Between a robot's tool face and the steel bracket of a vacuum gripper goes a piece that joins the two and leads vacuum round a corner, between two M5 hose fittings at 0° and 90°. The tool face, 63 mm across and our datum, has a recess of 31.5 mm, 6 mm deep, four M6 threads on a 50 mm circle at 45°, and a 6 mm pin on that circle at 180° that stands 4 mm out. The bracket lies flat on the other side, over the M6 screws, with four M4 on a 12 x 24 mm rectangle and 3 mm dowels at (20, 7) and (-7, -20); gripper and work weigh 1.5 kg, up to 180 mm out, and 1,500 are made yearly.

The load is small, 1.5 x 9.81 x 0.18 = 2.6 N m, so the holes decide the shape. I turn a disc from 6061, 65 mm across and 12 mm thick, then slot, drill and anodise it.

A 4 mm spigot, 0.04 mm under the recess, does the centring. If the pin fitted a round hole as well, the two would fight over the position. It gets a radial slot instead, 6.02 mm wide, 8 mm long and 5 mm deep, and only sets the angle.

The bracket covers the M6 screws, so their heads sink 6.2 mm into counterbores, 0.2 mm below the face. For the vacuum I drill two 3 mm ways from the rim, 7 mm from the tool face, which meet in the centre. Each starts in an M5 thread with an 8 mm spot face, for which the 12 mm leaves room. The ways run between the M4 threads, 2.5 mm clear of the nearest.

The part in CadQuery (millimetres):

```python
"""Adapter plate."""

import cadquery as cq

LEAD_IN = 0.5
EDGE = 0.3
SLIP = 0.04  # comes off each pilot
PITCH = {2: 0.4, 2.5: 0.45, 3: 0.5, 4: 0.7, 5: 0.8, 6: 1.0, 8: 1.25}
CLEARANCE = {2: 2.4, 2.5: 2.9, 3: 3.4, 4: 4.5, 6: 6.6, 8: 9}
COUNTERBORE = {3: 6.5, 4: 8, 6: 11}  # DIN 974-1
DRILL_POINT = 0.3  # length of a 118 degree point, in diameters
SEAM_PIN_PLAY = 0.02
ISO_PCD = 50
ISO_SCREW = 6
ISO_RECESS_D = 31.5
ISO_PIN = (6, 10)
ADAPTER_D, ADAPTER_T, AIR_PORT_Z = 65, 12, 7
AIR_WAY_D = 3
ADAPTER_SLOT_L, ADAPTER_SLOT_W, ADAPTER_SLOT_DEPTH = ISO_PIN[0] + 2, ISO_PIN[0] + SEAM_PIN_PLAY, ISO_PIN[1] / 2
BRACKET_SCREW_GRID = (12, 24)
BRACKET_DOWEL, BRACKET_DOWELS = (3, 6), [(20, 7), (-7, -20)]


def drilled(places, d, depth):
    """Cutters for plain drilled holes, one down from each place."""
    return stepped(places, [(d, depth)])


def tapped(places, d, depth):
    """Cutters for tapped holes, with the tap drill running on below the thread."""
    pitch = PITCH[d]
    return stepped(places, [(d, depth), (d - pitch, depth + 2.5 * pitch)])


def reamed(places, d, depth):
    """Cutters for reamed holes, with the drill running on below the reamer."""
    return stepped(places, [(d, depth), (d - 0.1, depth + 0.8)])


def stepped(places, steps):
    """Round cutters with a drill point, from the (diameter, depth) of each step."""
    points, top = [(0, 0)], 0
    for d, depth in steps:
        points += [(d / 2, -top), (d / 2, -depth)]
        top = depth
    points.append((0, -top - DRILL_POINT * d))
    cutter = cq.Workplane("XZ").polyline(points).close().revolve(360, (0, 0, 0), (0, 1, 0)).val()
    return places.eachpoint(lambda place: cutter.moved(place), True)


spigot = (
    cq.Workplane("XY")
    .circle((ISO_RECESS_D - SLIP) / 2)
    .extrude(-4)
    .faces("<Z")
    .edges()
    .chamfer(LEAD_IN)
)
plate = (
    cq.Workplane("XY")
    .circle(ADAPTER_D / 2)
    .extrude(ADAPTER_T)
    .edges("%CIRCLE")
    .chamfer(LEAD_IN)
    .union(spigot)
)

# the spigot centres, and the flange's pin only clocks, in a radial slot
slot = (
    cq.Workplane("XY", origin=(-ISO_PCD / 2, 0, 0))
    .slot2D(ADAPTER_SLOT_L, ADAPTER_SLOT_W)
    .extrude(ADAPTER_SLOT_DEPTH)
)
slot_mouth = cq.selectors.BoxSelector(
    (-ISO_PCD / 2 - ADAPTER_SLOT_L / 2 - 0.5, -ADAPTER_SLOT_W / 2 - 0.5, -0.1),
    (-ISO_PCD / 2 + ADAPTER_SLOT_L / 2 + 0.5, ADAPTER_SLOT_W / 2 + 0.5, 0.1),
    boundingbox=True,
)
plate = plate.cut(slot).edges(slot_mouth).chamfer(EDGE)

plate = (
    plate.faces(">Z")
    .workplane(origin=(0, 0, ADAPTER_T))
    .polarArray(ISO_PCD / 2, 45, 360, 4)
    .cboreHole(CLEARANCE[ISO_SCREW], COUNTERBORE[ISO_SCREW], ISO_SCREW + 0.2)
)

top = cq.Workplane("XY", origin=(0, 0, ADAPTER_T))
plate = plate.cut(tapped(top.rarray(*BRACKET_SCREW_GRID, 2, 2), 4, 7))
plate = plate.cut(reamed(top.pushPoints(BRACKET_DOWELS), BRACKET_DOWEL[0], BRACKET_DOWEL[1] / 2))

AIR_PORTS = [
    cq.Workplane("YZ", origin=(ADAPTER_D / 2 - 0.5, 0, AIR_PORT_Z)),
    cq.Workplane("ZX", origin=(0, ADAPTER_D / 2 - 0.5, AIR_PORT_Z)),
]
for port in AIR_PORTS:
    place = port.pushPoints([(0, 0)])
    plate = plate.cut(tapped(place, 5, 5.5))
    plate = plate.cut(drilled(place, AIR_WAY_D, ADAPTER_D / 2))
    plate = plate.cut(port.circle(8 / 2).extrude(0.5))

result = plate
```
